Link between shoulder and elbow of a welding robot. Datum: shoulder axis y; z along the arm, elbow axis at z = 560; x forward; mm.

- Reducer outputs seat at y = −84, looking −y, spigots 4 deep. Shoulder: Ø136, nine M12 on Ø104. Elbow: Ø94, nine M8 on Ø72. Screws in threes round 90°, 210°, 330°, spaced 25° and 27°; pins Ø10 and Ø6 at −90°.
- The reducers' grease reaches the arm: on each axis a room Ø36 down to y = −92, with an M10×1 plug from the far side. O-rings in the outputs, 50 and 44 in bore, seal on the seats.
- Neighbours sweep past at y = −76.
- Steel stop blocks, 40 long, 14° and 16° wide, at z = 123 and 459, bottoms at y = −85, two M10 each, 20 apart. Side blows: 24 and 18 kN.
- Two cables run inside, through Ø54 openings at x/z −46/178 and −42/402; covers Ø82, four M5 on Ø68, at y = −152.
- Same face: M5 clips at −66/250, −66/330, −78/80; M6 earth at −88/130.
- Transport brace: M10 at −63/511 and −40/480, +y side.
- Shoulder peak 1,500 N·m; every kilogram counts. 300 a year.

The arm must be light, stiff and hollow, so it is a sand casting in A356, heat treated to T6, with 9 mm walls round one core. The two cable openings also carry the core.

Between the hubs the beam is about 136 mm wide and 68 mm thick, with about 90 cm³ section modulus. The shoulder stop's 24 kN × 123 mm ≈ 2,950 N·m gives some 33 N/mm².

Both reducer seats are bored from the same side in one set-up, which keeps the axes parallel. The carrier screws come from the far side, on faces at y = −102, each spot-faced for a hard washer.

The near face lies at y = −80, 4 mm clear of the neighbours. Each stop block sits in a pocket 5 mm deep, whose wall takes the blow: 24 kN over about 36 × 5 mm is 130 N/mm². Its M10 screws then hold it down against tipping. They get 18 mm of thread in thickened metal.

The part in build123d (millimetres):

```python
"""Lower arm."""

import functools
import math
from bisect import bisect
from itertools import accumulate
from types import SimpleNamespace as Sizes
from build123d import *

def ring(circle, count, start=0.0, at=(0, 0)):
    """Evenly spaced spots on a bolt circle."""
    turns = [math.radians(start + 360 * k / count) for k in range(count)]
    return [(at[0] + circle / 2 * math.cos(t), at[1] + circle / 2 * math.sin(t)) for t in turns]


def box(u0, u1, v0, v1, radius=0):
    """The corners of a rectangle, as (u, v, radius)."""
    return [(u0, v0, radius), (u1, v0, radius), (u1, v1, radius), (u0, v1, radius)]


def moved(spots, u, v):
    return [(s[0] + u, s[1] + v, *s[2:]) for s in spots]


def flipped(spots):
    """The same spots, seen from the other side."""
    return [(u, -v) for u, v in spots]


ARM_L = 560  # from J2, the shoulder axis, to J3, the elbow axis
PITCH = {3: 0.5, 4: 0.7, 5: 0.8, 6: 1, 8: 1.25, 10: 1.5, 12: 1.75, 16: 2}
CLEAR = {3: 3.4, 4: 4.5, 5: 5.5, 6: 6.6, 8: 9, 10: 11, 12: 13.5, 16: 18}
STOCK = 3  # machining stock on the castings
DRAFT = 1.5
LEAD = 0.6  # lead-in of seats and spigots
SHANK = {4: 5, 6: 8, 8: 10, 10: 12}  # diameter of a locating pin, and how deep it is pressed into its casting
PIN_HOLE = Sizes(reamed=1, drilled=1.5)  # the reamer goes so much deeper than that, and the drill than the reamer
DIAMOND = Sizes(head={4: 5, 6: 8, 8: 10, 10: 12}, land=0.2, waist=0.9, nose=2, room=0.5)  # lands and waist in diameters of the head; room over its nose
HARD_WASHER = {8: (8.4, 15, 1.6), 12: (13, 20, 2)}  # ISO 7092, under the carrier screws on the aluminium arm
PLUG = Sizes(m=10, pitch=1, length=8)  # DIN 906 grease plugs
J2_UNIT = Sizes(back=(160, -18), flange=(190, 0, 24), nose=(160, 50), out=(136, -12, 58), bore=25, seal=50, m=8, spots=ring(175, 16, 11.25), out_m=12,
                out_spots=[s for turn in (-25, 0, 25) for s in ring(104, 3, 90 + turn)], pin=(6, ring(175, 1)), out_pin=(10, ring(104, 1, -90)))
J3_UNIT = Sizes(back=(113, -14), flange=(133, 0, 20), nose=(113, 43), out=(94, -9, 51), bore=23, seal=44, m=5, spots=ring(123, 16, 11.25), out_m=8,
                out_spots=[s for turn in (-27, 0, 27) for s in ring(72, 3, 90 + turn)], pin=(4, ring(123, 1)), out_pin=(6, ring(72, 1, -90)))
PILOT_DEPTH = 4
STOP = Sizes(long=40, high=35, sunk=5, holes=[(-10, 0), (10, 0)], m=10, sink=13, thread=20, drill=24, overrun=2, stock=3)  # overrun and stock, in degrees, are for the neighbours' stops and not used here
STOP_POCKET = Sizes(long=46, ease=0.4, r=4.2)
J2_STOP = Sizes(r=123, block=14, pad=22, wide=40)  # block and pad: the degrees that they fill
J3_STOP = Sizes(r=101, block=16, pad=12, wide=36)
ARM = Sizes(near=-80, stops=-80 - STOP.sunk, sump=-92, mid=-104, far=-148, wall=9, pads=-152, screws=-102, draft=5)
ARM_ROWS = [(z, back, front, ARM.far, ARM.near, (8, 4), ARM.mid) for z, back, front in
            [(-100, -100, 100), (40, -105, 88), (85, -110, 54), (130, -114, 34), (200, -118, 22), (290, -119, 17), (385, -112, 24), (470, -98, 40), (520, -86, 64), (636, -76, 76)]]
ARM_HUBS = [(0, J2_UNIT, 85), (ARM_L, J3_UNIT, 62)]  # place, reducer, radius of the recess
ARM_WINDOWS, WINDOW_D, ARM_COVER = [(-46, 178), (-42, 402)], 54, Sizes(d=82, thick=2, spots=ring(68, 4, 45), hole=40.3)
ARM_CLIPS = [(-66, 250), (-66, 330)]
ARM_EARTH, EARTH_CLIP_AT = (-88, 130), (-78, 80)  # a bare spot face for the arm's own earth wire, and the clip that keeps the flexing from its crimp
BRACE = Sizes(spots=[(-63, 511), (-40, 480)], face=22, seat=-87, m=10, thread=22, drill=26)  # two spot-faced threads for the transport brace, whose screw is kept in the first, sunk so that its head clears the neighbours
WAYS = {"+X": (1, 0, 0), "-X": (-1, 0, 0), "+Y": (0, 1, 0), "-Y": (0, -1, 0), "+Z": (0, 0, 1), "-Z": (0, 0, -1)}
DOWN = (Align.CENTER, Align.CENTER, Align.MAX)
UPRIGHT = Plane((0, 0, 0), x_dir=(0, 0, 1), z_dir=(0, 1, 0))  # rows that rise along z, parted across y


def point(axis, spot, level):
    """A spot lies on the two other axes, in their order; the level lies along the axis."""
    p = list(spot[:2])
    p.insert("XYZ".index(axis[-1]), level)
    return Vector(*p)


def on(side, spot=(0, 0), level=0, turn=0):
    """The place on a face that looks toward that side."""
    return Location(Plane(point(side, spot, level), x_dir=(0, 1, 0) if side[1] == "X" else (1, 0, 0), z_dir=WAYS[side])) * Rot(0, 0, turn)


def mitres(corners, inset):
    """An outline moved in by inset: for each corner its tip and radius, the ways in and out, and the angle between them."""
    pts = [Vector(c[0], c[1]) for c in corners]
    hand = math.copysign(1, sum(a.cross(b).Z for a, b in zip(pts, pts[1:] + pts[:1])))
    for k, corner in enumerate(corners):
        a, b = (pts[k] - pts[k - 1]).normalized(), (pts[(k + 1) % len(pts)] - pts[k]).normalized()
        turn = math.atan2(a.cross(b).Z, a.dot(b))
        tip = pts[k] + Vector(-a.Y - b.Y, a.X + b.X).normalized() * (hand * inset / math.cos(turn / 2))
        yield tip, max(corner[2] - inset * hand * math.copysign(1, turn), 1) if corner[2:] and corner[2] else 0, a, b, turn


def bends(corners, inset=0.0):
    """An outline moved in by inset: for each corner, where its arc starts, passes and ends."""
    arcs = []
    for tip, r, a, b, turn in mitres(corners, inset):
        run, left = r * math.tan(abs(turn) / 2), Vector(-a.Y - b.Y, a.X + b.X).normalized()
        arcs.append((tip - a * run, tip + left * math.copysign(r / math.cos(turn / 2) - r, turn), tip + b * run))
    return arcs


def rim(axis, corners, level, inset=0.0):
    arcs = [[point(axis, tuple(p), level) for p in arc] for arc in bends(corners, inset)]
    edges = []
    for arc, after in zip(arcs, arcs[1:] + arcs[:1]):
        if (arc[0] - arc[2]).length > 1e-6:
            edges.append(Edge.make_three_point_arc(*arc))
        edges.append(Edge.make_line(arc[2], after[0]))
    return Wire(edges)


def prism(axis, corners, start, end, inset=0.0):
    return Solid.extrude(Face(rim(axis, corners, start, inset)), point(axis, (0, 0), end - start))


def stepped(axis, corners, steps):
    """An outline lofted through (level, inset) steps."""
    return Solid.make_loft([rim(axis, corners, level, inset) for level, inset in steps], ruled=True)


def drafted(axis, corners, start, end, widest, inset=0.0, edge=0, angle=DRAFT):
    """A block that narrows both ways from its widest level; edge rounds the rims of its narrow ends."""
    levels = sorted({start, end, *([widest] if min(start, end) < widest < max(start, end) else [])})
    solid = stepped(axis, corners, [(v, inset + abs(v - widest) * math.tan(math.radians(angle))) for v in levels])
    if edge:
        groups = solid.edges().group_by(Axis((0, 0, 0), point(axis, (0, 0), 1)))
        solid = solid.fillet(edge, [e for group, level in ((groups[0], levels[0]), (groups[-1], levels[-1])) if level != widest for e in group])
    return solid


def revolved(axis, profile, at=(0, 0)):
    """A body of revolution from (radius, level, corner radius) points."""
    return Solid.revolve(Face(rim("Y", profile, 0)), 360, Axis.Z).moved(on("+" + axis, at))


def boss(axis, at, radius, root, end, edge=0, angle=2):
    """A round boss that narrows from its root to its end."""
    return revolved(axis, [(0, root), (radius + abs(end - root) * math.tan(math.radians(angle)), root), (radius, end, edge), (0, end)], at)


def radial(at, degrees, corners):
    """An outline whose first axis points away from a joint."""
    c, s = math.cos(math.radians(degrees)), math.sin(math.radians(degrees))
    return [(at[0] + u * c - v * s, at[1] + u * s + v * c, r) for u, v, r in corners]


def wedge(angle, inner, outer, radius=0):
    """An outline with square ends, and flanks that meet at the origin."""
    t = math.tan(math.radians(angle / 2))
    return [(inner, -inner * t, radius), (outer, -outer * t, radius), (outer, outer * t, radius), (inner, inner * t, radius)]


def pocket(side, corners, top, floor, through=False):
    return Sizes(kind="pocket", side=side, corners=corners, top=top, floor=floor, through=through)


def bore(side, at, d, top, floor, cored=0, fit=False, through=False):
    """A round seat; cored is the hole that is there already, and a fit has a lead-in."""
    return Sizes(kind="bore", side=side, spots=[at], d=d, top=top, floor=floor, cored=cored, fit=fit, through=through)


def drilled(side, spots, d, top, floor, flat=False, ream=False):
    return Sizes(kind="drilled", side=side, spots=spots, d=d, top=top, floor=floor, drill=floor, flat=flat, ream=ream)


def dowelled(side, pin, top, at=(0, 0), flip=False, deeper=PIN_HOLE.drilled, head=False):
    """Blind reamed holes for a pin's shank, or for a diamond pin's head; pin = (the shank's diameter, spots)."""
    (d, spots), way = pin, sum(WAYS[side])
    cut = drilled(side, moved(flipped(spots) if flip else spots, *at), DIAMOND.head[d] if head else d, top, top - way * (SHANK[d] + PIN_HOLE.reamed), ream=True)
    cut.drill -= way * deeper
    return cut


def tapped(side, spots, m, top, depth, drill=None, pitch=None):
    """Threads of a depth; drill is how deep the core hole goes, three pitches more if left out."""
    pitch, way = pitch or PITCH[m], sum(WAYS[side])
    return Sizes(kind="tapped", side=side, spots=spots, d=m, pitch=pitch, top=top, floor=top - way * depth, drill=top - way * (drill or depth + 3 * pitch))


def through(side, spots, m, top, thick, pitch=None):
    return tapped(side, spots, m, top, thick, thick, pitch)


def machine(cuts):
    """Takes the machined features out of the part that is being built."""
    for cut in cuts:
        if cut.kind in ("facing", "pocket"):
            add(prism(cut.side, cut.corners, cut.top, cut.floor), mode=Mode.SUBTRACT)
            continue
        if cut.kind == "keyseat":
            with BuildSketch(Plane(on(cut.side, cut.spots[0], cut.top))) as seat:
                SlotOverall(cut.long, cut.d, rotation=90)
            extrude(seat.sketch, cut.floor - cut.top, mode=Mode.SUBTRACT)
            continue
        with Locations(*[on(cut.side, spot, cut.top) for spot in cut.spots]):
            if cut.kind != "lead":
                Cylinder(cut.d / 2, abs(cut.top - cut.floor), align=DOWN, mode=Mode.SUBTRACT)
            if cut.kind in ("tapped", "drilled") and cut.drill != cut.floor:
                Cylinder((cut.d - (cut.pitch if cut.kind == "tapped" else 0.2)) / 2, abs(cut.top - cut.drill), align=DOWN, mode=Mode.SUBTRACT)
            if cut.kind in ("bore", "lead") and cut.fit:
                Cone(cut.d / 2, cut.d / 2 + LEAD, LEAD, align=DOWN, mode=Mode.SUBTRACT)


def section(x, y0, y1, z0, z1, n, mid, slope, side):
    """The outline across X at x: y0 to y1 wide at height mid, z0 to z1 high. n: 2 an ellipse, 3 full, 6 nearly square; (above, below) if they differ. Both halves lean in from mid by slope, the draft."""
    y, half, edges = (y0 + y1) / 2, (y1 - y0) / 2, []
    for high, power in zip((z1 - mid, z0 - mid), n if isinstance(n, tuple) else (n, n)):
        if abs(high) < 1e-6:
            edges.append(Edge.make_line((x, y1, mid), (x, y0, mid)))
            continue
        lean = min(slope * abs(high), 0.6 * half)
        turns = [k * math.pi / 400 for k in range(401)]
        rise = [abs(math.sin(t)) ** (2 / power) if 0 < k < 400 else 0 for k, t in enumerate(turns)]
        fine = [Vector(x, y + (half - lean * r) * math.copysign(abs(math.cos(t)) ** (2 / power), math.cos(t)), mid + high * r) for t, r in zip(turns, rise)]
        run = [0, *accumulate((b - a).length for a, b in zip(fine, fine[1:]))]
        spots = [(bisect(run, s := run[-1] * k / 12) - 1, s) for k in range(1, 12)]
        points = [fine[0], *(fine[i] + (fine[i + 1] - fine[i]) * ((s - run[i]) / (run[i + 1] - run[i])) for i, s in spots), fine[-1]]
        ways = [Vector(0, -lean, way * high).normalized() * (run[-1] / 12) for way in (1, -1)]
        edges.append(Edge.make_spline(points, ways, parameters=list(range(13)), scale=False))
    return Wire([edges[side < 0], Edge.make_line((x, y0, mid), (x, y1, mid))] if side else edges)


def rounded(s, depth, how):
    """Rows that close the end s over depth: a "dome", a barrel about "y" or "z" (which narrows at its tip, for draft), or "flat" with an edge of that radius."""
    x, y0, y1, z0, z1, n, mid = s
    y, out = (y0 + y1) / 2, []
    for f in (0.12, 0.2, 0.3, 0.4, 0.5, 0.6, 0.7, 0.8, 0.87, 0.93, 0.97, 0.99, 1):
        fy, fz = {"dome": (f, f), "y": (1, f), "z": (f, 1 - (1 - f) ** 4 * 1.3), "flat": (1, 1)}[how]
        edge = abs(depth) * (1 - f) * (how == "flat")
        out.append((x + depth * (1 - math.sqrt(1 - f * f)), y + (y0 - y) * fy + edge, y + (y1 - y) * fy - edge, mid + (z0 - mid) * fz + edge, mid + (z1 - mid) * fz - edge, n, mid))
    return out


def even(rows):
    """Rows at even steps, on curves that pass through the given ones and never overshoot them: a loft through uneven sections bulges."""
    flat = [(*r[:5], *(r[5] if isinstance(r[5], tuple) else (r[5], r[5])), r[6]) for r in rows]
    steps = [math.hypot(b[0] - a[0], max(abs(v - u) for u, v in zip(a[1:5], b[1:5]))) for a, b in zip(flat, flat[1:])]
    rates = [[(v - u) / h for u, v in zip(a, b)] for a, b, h in zip(flat, flat[1:], steps)]
    slopes = [rates[0], *([2 * p * q / (p + q) if p * q > 0 else 0 for p, q in zip(a, b)] for a, b in zip(rates, rates[1:])), rates[-1]]
    out, count = [], min(max(round(sum(steps) / 15), 20), 40)
    for i in range(count):
        s, k = i * sum(steps) / (count - 1), 0
        while k < len(steps) - 1 and s > steps[k]:
            s, k = s - steps[k], k + 1
        t, h = s / steps[k], steps[k]
        r = [(1 + 2 * t) * (1 - t) ** 2 * a + t * (1 - t) ** 2 * h * p + t * t * (3 - 2 * t) * b + t * t * (t - 1) * h * q for a, b, p, q in zip(flat[k], flat[k + 1], slopes[k], slopes[k + 1])]
        out.append((*r[:5], (r[5], r[6]), r[7]))
    return out


def laid(rows, wall, start, end, past):
    rows = [(*r[:5], r[5] if len(r) > 5 else 2.5, r[6] if len(r) > 6 else (r[3] + r[4]) / 2) for r in rows]
    if wall:
        slope = lambda k, i: (rows[min(k + 1, len(rows) - 1)][i] - rows[max(k - 1, 0)][i]) / (rows[min(k + 1, len(rows) - 1)][0] - rows[max(k - 1, 0)][0])
        rows = [(r[0], *(r[i] + wall * math.hypot(1, slope(k, i)) * (1 if i % 2 else -1) for i in range(1, 5)), *r[5:]) for k, r in enumerate(rows)]
    for way, how in ((1, start), (-1, end)):
        first, rest = (rows[0], rows[1:]) if way > 0 else (rows[-1], rows[-2::-1])
        first = (first[0] + way * (wall if how else -past * bool(wall)), *first[1:])
        rows = ((rounded(first, way * max(how[0] - wall, 1), how[1]) if how else [first]) + rest)[::way]
    return even(rows)


def body(rows, wall=0.0, start=None, end=None, side=0, past=1.0, draft=1.5, at=Plane.XY):
    """A smooth solid along X through rows (x, y0, y1, z0, z1, n, mid); n and mid may be left off; mid = z0 (a flat bottom) is for solid bodies with square or dome ends only.
    start, end: (depth, "dome", "y", "z" or "flat") closes that end inside the first or last x, round or with an edge radius, and the next row lies further in than depth; None cuts it square and leaves it open.
    With wall: the room inside, which runs past an open end. side: 1 or -1 gives only what lies above or below mid; a room then reaches 1 past it, so that a half shell is the one less the other. at: where X, Y and Z lie."""
    rows = [(*r[:6], r[6] - side * bool(wall)) for r in laid(rows, wall, start, end, past)]
    near = [(rows[max(k - 1, 0)], rows[min(k + 1, len(rows) - 1)]) for k in range(len(rows))]
    steep = [min(math.hypot(1, max(abs(b[1] - a[1]), abs(b[2] - a[2])) / (b[0] - a[0])), 4) for a, b in near]
    return Solid.make_loft([at * section(*r, math.tan(math.radians(draft)) * s, side) for r, s in zip(rows, steep)])


STOP_Z = (J2_STOP.r, ARM_L - J3_STOP.r)


@functools.cache
def arm_skin():
    with BuildPart() as skin:
        add(body(ARM_ROWS, start=(ARM_ROWS[0][2], "z"), end=(ARM_ROWS[-1][2], "z"), draft=ARM.draft, at=UPRIGHT))
        for at in ARM_WINDOWS:
            add(boss("Y", at, ARM_COVER.d / 2 + 1, ARM.far + 16, ARM.pads - STOCK, edge=2, angle=5))
        for at in [*ARM_CLIPS, ARM_EARTH, EARTH_CLIP_AT]:
            add(boss("Y", at, 11, ARM.far + 8, ARM.pads - STOCK, edge=2, angle=8))
        for z, _, r in ARM_HUBS:
            add(boss("Y", (0, z), r, ARM.far - 4, ARM.screws - STOCK, edge=6), mode=Mode.SUBTRACT)
            add(boss("Y", (0, z), 18, ARM.near + 1, ARM.sump, edge=3, angle=4), mode=Mode.SUBTRACT)  # room for the reducer's grease
    return skin.part


@functools.cache
def arm_room():
    rows = [(104, -112, 44, *ARM_ROWS[0][3:]), *ARM_ROWS[3:8], (488, -94, 47, *ARM_ROWS[0][3:])]
    with BuildPart() as room:
        add(body(rows, ARM.wall, draft=ARM.draft, at=UPRIGHT))
        for z in STOP_Z:  # metal for the threads of the stops
            add(drafted("Y", box(-20, 60, z - 26, z + 26, 8), ARM.near, ARM.stops - STOP.drill - 5, ARM.near, edge=4), mode=Mode.SUBTRACT)
        add(boss("Y", BRACE.spots[1], BRACE.face / 2 + 2, ARM.near, BRACE.seat - BRACE.drill - 6, edge=4), mode=Mode.SUBTRACT)
        for at in ARM_WINDOWS:
            add(boss("Y", at, WINDOW_D / 2, ARM.far + 14, ARM.pads - 30))
    return room.part


def stop_pocket(z, degrees, stop):
    corners = wedge(stop.block, stop.r - STOP_POCKET.long / 2, stop.r + STOP_POCKET.long / 2 + 1, STOP_POCKET.r)
    return pocket("+Y", radial((0, z), degrees, moved(corners, -STOP_POCKET.ease, 0)), ARM.near + 1, ARM.stops)


ARM_SEAT, ARM_END = ARM.near - PILOT_DEPTH, ARM_ROWS[0][0] + 2.5
ARM_PORTS = through("-Y", [(0, z) for z, _, _ in ARM_HUBS], PLUG.m, ARM.screws - STOCK, ARM.sump - ARM.screws + STOCK, PLUG.pitch)
ARM_CUTS = [  # the arm is longer than the mill's travel, so its seats are cut on the router, both in one set-up
    stop_pocket(0, 90, J2_STOP),
    stop_pocket(ARM_L, -90, J3_STOP),
    *[bore("+Y", (0, z), unit.out[0] + 8, ARM.near + 1, ARM.near - 1, cored=34) for z, unit, _ in ARM_HUBS],
    *[bore("+Y", (0, z), unit.out[0], ARM.near - 1, ARM_SEAT, cored=34, fit=True) for z, unit, _ in ARM_HUBS],
    *[drilled("+Y", moved(unit.out_spots, 0, z), CLEAR[unit.out_m], ARM_SEAT, ARM.screws - STOCK - 1) for z, unit, _ in ARM_HUBS],
    *[dowelled("+Y", unit.out_pin, ARM_SEAT, (0, z), deeper=0.5) for z, unit, _ in ARM_HUBS],
    tapped("+Y", [(0, z + u) for z in STOP_Z for u, _ in STOP.holes], STOP.m, ARM.stops, STOP.thread, drill=STOP.drill),
    drilled("+Y", BRACE.spots, BRACE.face, ARM.near + 1, BRACE.seat, flat=True),
    tapped("+Y", BRACE.spots, BRACE.m, BRACE.seat, BRACE.thread, drill=BRACE.drill),
    pocket("+Y", box(-32, 32, ARM_END - 23, ARM_END, 11), ARM.near + 1, ARM.mid - 30),  # a flat where the gate stood
    *[bore("-Y", at, d, ARM.pads - STOCK - 1, ARM.pads, cored=cored) for spots, d, cored in ((ARM_WINDOWS, ARM_COVER.d + 8, WINDOW_D - 6), ([*ARM_CLIPS, ARM_EARTH, EARTH_CLIP_AT], 28, 0)) for at in spots],
    *[drilled("-Y", moved(unit.out_spots, 0, z), HARD_WASHER[unit.out_m][1] + 1, ARM.screws - STOCK - 1, ARM.screws, flat=True) for z, unit, _ in ARM_HUBS],
    tapped("-Y", [s for at in ARM_WINDOWS for s in moved(ARM_COVER.spots, *at)] + ARM_CLIPS, 5, ARM.pads, 14, drill=17),
    tapped("-Y", [EARTH_CLIP_AT], 5, ARM.pads, 11),
    tapped("-Y", [ARM_EARTH], 6, ARM.pads, 12, drill=19),
]

with BuildPart() as arm:
    add(arm_skin())
    add(arm_room(), mode=Mode.SUBTRACT)
    machine([ARM_PORTS, *ARM_CUTS])

result = arm.part
```
